Four posts hang the floor of a two-seat aircraft from its side rails. Heights are from the ground, in mm.

At the top, a post meets a 35 mm round steel rail that runs fore and aft with its axis at 575. At the bottom, a floor beam 40 mm square comes in from the inboard side with its axis at 320. The beam's end butts on the post's inner face, 15 mm inboard of the rail's axis. The underside there should stay flush at 300.

On a hard landing the legs hold the rails and the loaded floor pulls down: 6.3 kN per post. The beam's end also tries to bend the post inward; allow 0.7 kN m. We build five aircraft a year, so twenty posts. Expect road spray.

Bending decides this post. A rectangular tube of 30 x 40 mm with a 1.5 mm wall has a section modulus of 1950 mm³ in the direction in which the beam bends it. That gives 360 MPa, plus 31 MPa from the pull on 201 mm². Structural S355 would yield, so the post is 42CrMo4, which has at least 650.

The 40 mm side runs fore and aft and matches the beam's width, so the weld goes round on flush edges. The 30 mm side puts the inner face just where the beam ends.

It is sawn 275 mm long, from 300 up to the rail's axis, and then saddled at the top with a 35.5 mm cut. The rail beds into the saddle instead of resting on two edges.

The lower end is open, and road spray would rust a bare bore, out of sight, in a wall of only 1.5 mm. So once the frame is welded and painted, the bore is coated with cavity wax through that end, which stays open as a drain.

The model, in CadQuery:

```python
"""Side post. The origin is at its mid-length, 437.5 above the ground; x runs across the aircraft, y fore and aft, z up.
After painting, the bore is waxed through the lower end, which stays open as a drain."""

import cadquery as cq

KEEL_Z = 320
WAIST_Z = 575
ROOT_GAP, BED = 0.25, 0.2  # the notcher is so much wider a side than the tube, which beds into its notch
T35 = (35, 1)
BEAM, POST = (40, 40, 1.5), (30, 40, 1.5)

width, height, wall = POST
length = WAIST_Z - KEEL_Z + BEAM[1] / 2

bore = cq.Workplane("XY").box(width - 2 * wall, height - 2 * wall, length).edges("|Z").fillet(0.5)
notch = (
    cq.Workplane("XZ")
    .center(0, length / 2 + BED)
    .circle(T35[0] / 2 + ROOT_GAP)
    .extrude(height, both=True)
)

result = (
    cq.Workplane("XY")
    .box(width, height, length)
    .edges("|Z")
    .fillet(wall + 0.5)
    .cut(bore)
    .cut(notch)
)
```
